Each arm of a toy quadcopter ends in a drive pod. This piece holds its motor, propeller bearings and guard. Datum: rotor axis, x outward, z from the floor.

- Motor: 8 x 16.5 mm can at x -14, shaft down, front face at z 27; warm, needs air.
- Bearings: two bronze bushes, 2 x 4 x 2 mm, undersides at z 27.7 and 36.
- Arm: 13 mm bore on z 33, from x -32.7 inward. A vertical 1.7 mm screw crosses it at x -39.2, with a 3.4 mm boss down to z 33.6. Four wires pass through. Beside the bore, ribs of the arm's upper and lower shells at x -43.4 leave a gap from z 33 to 34.2, to clamp the pod against turning.
- Gear cover: joins from below at z 33, screws at (-25.5, ±3.9). Its collar hooks round a flange on this piece, with a groove 15.2 mm across from x -31.75 to -30.6.
- Guard: root between radii 11 and 14.3, ±66 degrees, underside z 33.8; screw at x 12.7; two toes, 5 x 2.6 x 1.6 mm, at (7.1, ±8.3).
- Blades sweep above z 49.5.
- Loads: 0.47 N lift; 2 N up or down at x 92.
- Damp storage.
- 400,000 a year.

Warm motors and pressed bushes would creep loose in a soft plastic, so the housing is PA6, injection moulded with walls mostly 0.8 mm thick. Nylon swells in damp air, and the seats allow for that.

Four ribs and a central spine grip the can 0.1 mm tight over nearly its whole length. Beads on the two outer ribs stand 0.12 mm into the can's outline and keep it against the spine when the nylon grows. The bush seats are octagons, 3.92 mm across flats, whose flats yield as the bush goes in.

The spine is one web from the motor through the 5.8 mm bearing tower. With a keel beyond the tower it ties in the guard's screw post, so rim loads don't rest on the thin floor.

The spigot is hollow for the wires. A sleeve across it keeps them off the arm's screw, and beads 0.1 mm high take up play in the arm. Two windows at the foot of the motor cap let propeller wash in along the can.

CAD program (CadQuery, mm):

```python
"""Pod housing. Motor cap, open well with the bearing tower, and the guard's seat."""

import math
import cadquery as cq

ROTOR_SQUARE = 165
ROTOR_R = ROTOR_SQUARE / math.sqrt(2)
SEAM = 33
WALL = 0.8
RIB = 0.75
DRAFT, FINE_DRAFT = 1, 0.6  # on walls; on ribs, bosses and core pins
PLAY = 0.1
LEAD_IN = 0.3
PILOT_D = 1.35
CLEAR_D = 1.9
BOSS_D = 3.4
TUBE_D = 5.2
BOSS_SPIGOT = 0.8
ARM_SCREW_L, ARM_SCREW_GRIP = 12, 4  # the last screw of each arm clamps the pod's spigot between the shells
POD_LENGTH = 32.7
ARM_SCREW_AT = 77.5
SADDLE_AT = 73.3
POD_R, POD_TAIL_R, POD_LEDGE, POD_TOP, POD_SLOPE, WELL_WALL = 13.3, 7.9, 0.9, 39.3, 3.3, 1.15
FLOOR = SEAM + WALL
COLLAR_R, COLLAR_W, NECK_R = 8.8, 2.4, 7.8
COLLAR_X = PLAY - POD_LENGTH
SPIGOT_R, SPIGOT_L = 6.5, 12
WINGS = (3, 16.2, 1.2)  # clamped between the shells' ribs, they keep the rotor's axis upright
CRUSH, BEAD_D, BEAD_ANGLE = 0.1, 1.2, 40  # beads on spigot and wings bite into the shells and take up the scatter of the mouldings
SLEEVE_X, SLEEVE_D = ARM_SCREW_AT - ROTOR_R, (3.6, 5)  # a sleeve across the spigot keeps the wires off the arm's screw and boss
ARM_SCREW_SEAT = SEAM - SPIGOT_R - 0.9
ARM_BOSS_Z = ARM_SCREW_SEAT + ARM_SCREW_L - ARM_SCREW_GRIP
HOOK_R, HOOK_W, HOOK_PLAY = 7.4, 0.85, 0.15  # the gear cover's collar hooks round a flange on the spigot
HOOK_END = COLLAR_X + 2 * HOOK_W + HOOK_PLAY
CAP_D, CAP_TOP, CAP_HOLE = 13, 45, 2.4
CAP_VENT, CAP_VENT_ANGLE = (3.4, 3.2, 37), 60  # length, width, top: the propeller blows through the cap's foot and along the motor
MOTOR_RIBS = (-125, -90, 90, 125)  # with the spine they grip the can over nearly all its length
MOTOR_BEAD_D, MOTOR_CRUSH = 0.6, 0.12  # beads on the outer two ribs keep the can pressed to the spine when the nylon swells
SPINE_T = 0.85  # one web from the motor through the bearing tower to the guard's post
DISH_R = 9
SIDE_RIB = (-12, 9.1)
POD_SCREW = (-25.5, 3.9)
MODULE = 0.4
PINION_TEETH = 10
WHEEL_TEETH = 60
MOTOR_X = -MODULE * (PINION_TEETH + WHEEL_TEETH) / 2
MOTOR_D = 8
WHEEL_Z = 24
WHEEL_HUB_H = 3
BUSH_D = 4
BUSH_L = 2
WASHER_T = 0.3
END_PLAY = 0.4
PRESS = 0.08
MOTOR_PRESS = 0.1
BUSH_Z = (WHEEL_Z + WHEEL_HUB_H + WASHER_T + END_PLAY, 36)
COUPLER_Z = BUSH_Z[1] + BUSH_L
TOWER_D, TOWER_Z = 5.8, (BUSH_Z[0] + 0.2, COUPLER_Z - 0.3)  # the bushes stand a little proud
ROOT_R = 12.7
ROOT_INNER_R = 11
ROOT_HALF_ARC = 66
POST_TOP = 36.4
TOE, TOE_AT = (5, 2.6, 1.6), (7.1, 8.3)  # the guard slides in, and two toes under the well's wall hold its root down


def polar(radius, angle, x=0):
    return (x + radius * math.cos(math.radians(angle)), radius * math.sin(math.radians(angle)))


def lean(height, draft=DRAFT):
    return abs(height) * math.tan(math.radians(draft))


def peg(d, z0, z1, x=0, y=0, draft=FINE_DRAFT):
    """A round boss or core pin, d across at z0, that narrows toward z1."""
    height, base, way = abs(z1 - z0), cq.Vector(x, y, z0), cq.Vector(0, 0, 1 if z1 > z0 else -1)
    if not draft:
        return cq.Workplane(obj=cq.Solid.makeCylinder(d / 2, height, base, way))
    return cq.Workplane(obj=cq.Solid.makeCone(d / 2, d / 2 - lean(height, draft), height, base, way))


def pad(length, width, z0, z1, x=0, y=0, draft=DRAFT, radius=0):
    """A rectangular rib, block or pocket, length x width at z0, that narrows toward z1."""
    sections = []
    for z, less in ((z0, 0), (z1, 2 * lean(z1 - z0, draft))):
        section = cq.Sketch().rect(length - less, width - less)
        if radius:
            section = section.vertices().fillet(radius)
        sections.append(section.moved(cq.Location(cq.Vector(x, y, z))))
    return cq.Workplane("XY").placeSketch(*sections).loft(ruled=True)


def turned(profile):
    """A solid of revolution from corners in the XZ plane."""
    return cq.Workplane("XZ").polyline(profile).close().revolve(360, (0, 0, 0), (0, 1, 0))


def sector(inner, outer, z0, z1, start, end):
    """A part of a ring, of these sizes at z0, that narrows toward z1."""
    sections = []
    for z, less in ((z0, 0), (z1, lean(z1 - z0, 1.3))):
        turn = math.degrees(less / inner)
        angles = (start + turn, (start + end) / 2, end - turn)
        near, far = ([polar(r, angle) for angle in angles] for r in (inner + less, outer - less))
        sections.append(
            cq.Workplane("XY", origin=(0, 0, z))
            .moveTo(*near[0])
            .threePointArc(near[1], near[2])
            .lineTo(*far[2])
            .threePointArc(far[1], far[0])
            .close()
            .val()
        )
    return cq.Workplane(obj=cq.Solid.makeLoft(sections, True))


def screw_boss(x, y=0, top=CAP_TOP):
    return peg(BOSS_D, SEAM - BOSS_SPIGOT, top, x, y, -FINE_DRAFT)


def screw_pilot(x, y, top):
    """Cored up to the wall, so that the boss leaves no sink."""
    return peg(PILOT_D + 0.05, SEAM - BOSS_SPIGOT, top, x, y)


def lead_in(d, mouth, way, x=0, y=0, size=LEAD_IN):
    """The chamfer at the mouth of a bore that runs up (1) or down (-1) from there."""
    return peg(d + 2 * size, mouth, mouth + way * (size + 0.1), x, y, 45)


def pod_outline(z, grow=0):
    """The pod's plan: a circle round the gear wheel and a smaller one round the motor, joined by their tangents."""
    big, small = POD_R + grow, POD_TAIL_R + grow
    angle = 90 + math.degrees(math.asin((POD_R - POD_TAIL_R) / -MOTOR_X))
    return (
        cq.Workplane("XY", origin=(0, 0, z))
        .moveTo(*polar(big, -angle))
        .threePointArc((big, 0), polar(big, angle))
        .lineTo(*polar(small, angle, MOTOR_X))
        .threePointArc((MOTOR_X - small, 0), polar(small, -angle, MOTOR_X))
        .close()
        .val()
    )


def tub(*levels):
    """The pod's plan lofted through (height, growth)."""
    return cq.Workplane(obj=cq.Solid.makeLoft([pod_outline(z, grow) for z, grow in levels], True))


def round_arm(profile, side=1, arc=180):
    """A body round the arm's axis from (x, radius): its upper (1) or lower (-1) half, or all of it."""
    return (
        cq.Workplane("XY", origin=(0, 0, SEAM))
        .polyline([(profile[0][0], 0), *profile, (profile[-1][0], 0)])
        .close()
        .revolve(arc, (0, 0, 0), (side, 0, 0))
    )


def neck(side, inset=0):
    """Half of the collar and neck. With an inset it is the way for the wires."""
    if inset:
        start = HOOK_END - (WALL - inset if side > 0 else 0.5)
        return round_arm([(start, 2), (start + 0.2, NECK_R - inset), (MOTOR_X - 3, NECK_R - inset), (MOTOR_X - 2, 2)], side)
    end = COLLAR_X + COLLAR_W
    return round_arm([(COLLAR_X - 0.1, SPIGOT_R - 1), (COLLAR_X + 0.1, COLLAR_R - 0.2), (COLLAR_X + 0.4, COLLAR_R), (end - 0.4, COLLAR_R), (end, NECK_R + 0.2),
                      (end + 3, NECK_R - 0.1), (MOTOR_X - 3, NECK_R), (MOTOR_X - 1, 2)], side)


def bead(start, end, y, z):
    return cq.Workplane(obj=cq.Solid.makeCylinder(BEAD_D / 2, end - start, cq.Vector(start, y, z), cq.Vector(1, 0, 0)))


def spigot():
    """The tube that the shells clamp, with its wings, crush beads and the flange for the gear cover."""
    tip, flange, wing_x, sunk = -POD_LENGTH - SPIGOT_L, HOOK_END - HOOK_W, SADDLE_AT - ROTOR_R + 0.9, BEAD_D / 2 - CRUSH
    high, across = polar(SPIGOT_R - sunk, BEAD_ANGLE)
    tube = round_arm([(tip, SPIGOT_R - 2), (tip + 0.3, SPIGOT_R - 0.3), (tip + 0.6, SPIGOT_R), (flange, SPIGOT_R), (flange + 0.05, HOOK_R),
                      (HOOK_END - 0.1, HOOK_R), (HOOK_END, SPIGOT_R - 2)], arc=360)
    tube = tube.union(pad(*WINGS[:2], SEAM, SEAM + WINGS[2], wing_x))
    for way in (-1, 1):
        for side in (-1, 1):
            tube = tube.union(bead(tip + 0.7, flange + 0.3, way * across, SEAM + side * high))
        tube = tube.union(bead(wing_x - WINGS[0] / 2 + 0.1, wing_x + WINGS[0] / 2 - 0.1, way * (WINGS[1] / 2 - BEAD_D * 0.6), SEAM + WINGS[2] - sunk))
    return tube


def sleeve():
    """Narrow round the arm's screw, and wide round the upper shell's boss."""
    (narrow, wide), low, high, step = (d / 2 for d in SLEEVE_D), SEAM - COLLAR_R, SEAM + COLLAR_R, ARM_BOSS_Z - WALL
    return turned([(0, low), (narrow - lean(step - low, FINE_DRAFT), low), (narrow, step - 0.7), (wide, step), (wide + lean(high - step, FINE_DRAFT), high), (0, high)]).translate((SLEEVE_X, 0, 0))


def sleeve_slot():
    """The way of the steel that forms the sleeve's far side, through the spigot's floor."""
    length = HOOK_END + 1 - SLEEVE_X
    return pad(length, SLEEVE_D[1] + 0.55, SEAM - COLLAR_R, SEAM, SLEEVE_X + length / 2 - 0.15, draft=FINE_DRAFT)


def sleeve_bores():
    top = SEAM + SPIGOT_R
    return [peg(CLEAR_D, SEAM - COLLAR_R, top, SLEEVE_X, draft=0), peg(BOSS_D + PLAY, ARM_BOSS_Z, top + 1, SLEEVE_X, draft=-FINE_DRAFT), lead_in(BOSS_D + 0.2, top, -1, SLEEVE_X, size=0.5)]


def spigot_bore(beyond=1):
    start, end = -POD_LENGTH - SPIGOT_L - beyond, HOOK_END + 0.5
    radius = SPIGOT_R - WALL - 0.1
    return round_arm([(start, radius + lean(end - start, FINE_DRAFT)), (end, radius)], arc=360)


def motor_cap(inset=0):
    cap = peg(CAP_D + 0.5 - 2 * inset, SEAM, CAP_TOP - inset, MOTOR_X, draft=1.5)
    if not inset:
        cap = cap.edges(">Z").fillet(0.5)
    return cap


def dish(inset=0):
    """The cone that rises from the floor of the well to the bearing tower."""
    top = TOWER_Z[1] - inset * 1.15
    return turned([(0, SEAM), (DISH_R - inset * 1.2 + 0.4, SEAM), (DISH_R - inset * 1.2, FLOOR - inset * 0.7), (TOWER_D / 2 + 0.4, top), (0, top)])


def pod_hollow(inset):
    """The room under the cap, the neck and the dish."""
    shoulder = tub((SEAM, -inset), (POD_TOP - 1.9 - inset, -inset - 0.4)).intersect(pad(12, 30, SEAM, POD_TOP, MOTOR_X - 6 + WALL - inset))
    return shoulder.union(motor_cap(inset)).union(neck(1, inset)).union(dish(inset))


def cap_hole():
    return peg(CAP_HOLE, CAP_TOP + 1, CAP_TOP - WALL - PLAY, MOTOR_X, draft=0)


def cap_vents():
    length, width, top = CAP_VENT
    vent = pad(length, width, SEAM - 1, top, CAP_D / 2 - 0.5, radius=0.5)
    return [vent.rotate((0, 0, 0), (0, 0, 1), way * CAP_VENT_ANGLE).translate((MOTOR_X, 0, 0)) for way in (-1, 1)]


def toe_windows():
    """Through the floor and the foot of the well's wall, for the guard's toes."""
    inside = peg(2 * ROOT_INNER_R + 0.4, SEAM - 1, POD_TOP)
    return [pad(TOE[0] + 0.5, TOE[1] + 0.4, SEAM - 1, FLOOR + TOE[2] + PLAY / 2, TOE_AT[0], way * TOE_AT[1], FINE_DRAFT).intersect(inside) for way in (-1, 1)]


seat_r = ROOT_INNER_R - PLAY
well = (
    tub((FLOOR, -WELL_WALL - 0.1), (POD_TOP + 1, -WELL_WALL))
    .cut(pad(20, 30, FLOOR - 1, POD_TOP + 2, MOTOR_X - 10 + WALL + 0.2))
    .cut(sector(seat_r - WALL - 0.35, 20, FLOOR - 1, POD_TOP + 2, -ROOT_HALF_ARC - 7.5, ROOT_HALF_ARC + 7.5))
)

above = (
    cq.Workplane("XY")
    .box(100, 60, 10, centered=(True, True, False))
    .rotate((0, 0, 0), (0, 1, 0), -POD_SLOPE)
    .translate((ROOT_INNER_R - 3, 0, POD_TOP))
)
walls = tub((SEAM, 0), (POD_TOP + 1, -0.14)).cut(above)
walls = walls.faces(">Z").edges().fillet(0.7)
for way in (-1, 1):
    walls = walls.union(peg(1.2, SEAM, POD_TOP - 2, SIDE_RIB[0], way * SIDE_RIB[1], 2))
walls = (
    walls.cut(well)
    .cut(sector(seat_r - 0.15, 20, POD_TOP + 1, FLOOR, -ROOT_HALF_ARC - 1.4, ROOT_HALF_ARC + 1.4))
    .cut(pad(8, TUBE_D + 0.4, POD_TOP + 1, FLOOR, ROOT_R))
)

crown = motor_cap().union(neck(1))
crown = crown.edges().filter(lambda edge: edge.geomType() == "BSPLINE" and edge.Center().z > SEAM + 1).fillet(1.5)

# the motor's ribs and the spine
start, end = MOTOR_X + MOTOR_D / 2 - 0.2, ROOT_R - PILOT_D / 2 - 0.4
ribs = pad(end - start, SPINE_T, TOWER_Z[0], CAP_TOP, (start + end) / 2, draft=-FINE_DRAFT)
for angle in MOTOR_RIBS:
    rib = pad(3.4, RIB, TOWER_Z[0], CAP_TOP, MOTOR_D / 2 - MOTOR_PRESS + 1.7, draft=-FINE_DRAFT)
    ribs = ribs.union(rib.rotate((0, 0, 0), (0, 0, 1), angle).translate((MOTOR_X, 0, 0)))
ribs = ribs.cut(peg(MOTOR_D - MOTOR_PRESS, TOWER_Z[0], CAP_TOP, MOTOR_X, draft=0))
for angle in (MOTOR_RIBS[0], MOTOR_RIBS[-1]):
    ribs = ribs.union(peg(MOTOR_BEAD_D, TOWER_Z[0], CAP_TOP, *polar((MOTOR_D + MOTOR_BEAD_D) / 2 - MOTOR_CRUSH, angle, MOTOR_X), 0))
ribs = ribs.cut(peg(MOTOR_D + 2 * LEAD_IN, TOWER_Z[0], TOWER_Z[0] + 2 * LEAD_IN, MOTOR_X, draft=45))

housing = (
    walls.union(crown)
    .union(spigot())
    .union(dish())
    .union(tub((SEAM, POD_LEDGE), (FLOOR, POD_LEDGE - 0.15)))
    # Post for the guard on its pad, with a keel back to the dish
    .union(peg(TUBE_D - 0.8, SEAM, FLOOR, ROOT_R))
    .union(peg(BOSS_D + 0.1, FLOOR - 0.5, POST_TOP, ROOT_R))
    .union(pad(ROOT_R - TOWER_D + 1, SPINE_T + 0.3, FLOOR - 0.5, POST_TOP, (ROOT_R + TOWER_D - 1) / 2))
)
hollow = pod_hollow(WALL).cut(ribs)
for way in (-1, 1):
    hollow = hollow.cut(screw_boss(POD_SCREW[0], way * POD_SCREW[1]))
housing = housing.cut(hollow).union(ribs.intersect(tub((TOWER_Z[0], -2.3), (SEAM, -0.3))))
for way in (-1, 1):
    housing = housing.union(screw_boss(POD_SCREW[0], way * POD_SCREW[1], SEAM))
    housing = housing.cut(screw_pilot(POD_SCREW[0], way * POD_SCREW[1], SEAM + math.sqrt((NECK_R - WALL) ** 2 - (POD_SCREW[1] + 0.4) ** 2)))
housing = housing.cut(spigot_bore().union(sleeve_slot()).cut(sleeve()))
for opening in (cap_hole(), *cap_vents(), *toe_windows(), *sleeve_bores(), peg(PILOT_D + 0.05, POST_TOP, SEAM, ROOT_R)):
    housing = housing.cut(opening)

# Bearing tower with a seat for a bush at each end; the eight flats of a seat yield as the bush goes in
housing = housing.union(peg(TOWER_D, TOWER_Z[0], TOWER_Z[1] - WALL / 2, draft=-FINE_DRAFT))
for z in BUSH_Z:
    housing = housing.cut(cq.Workplane("XY", origin=(0, 0, z)).polygon(8, (BUSH_D - PRESS) / math.cos(math.pi / 8)).extrude(BUSH_L))
housing = (
    housing.cut(peg(BUSH_D - 0.8, BUSH_Z[0], COUPLER_Z))
    .cut(lead_in(BUSH_D, TOWER_Z[0], 1))
    .cut(lead_in(BUSH_D, TOWER_Z[1], -1))
)

# Lips that locate the gear cover
lip_r = POD_R + POD_LEDGE - RIB - 0.25
for start in (25, -85):
    housing = housing.union(sector(lip_r - RIB - 0.05, lip_r, SEAM + 0.5, SEAM - 1, start, start + 60))

result = housing
```
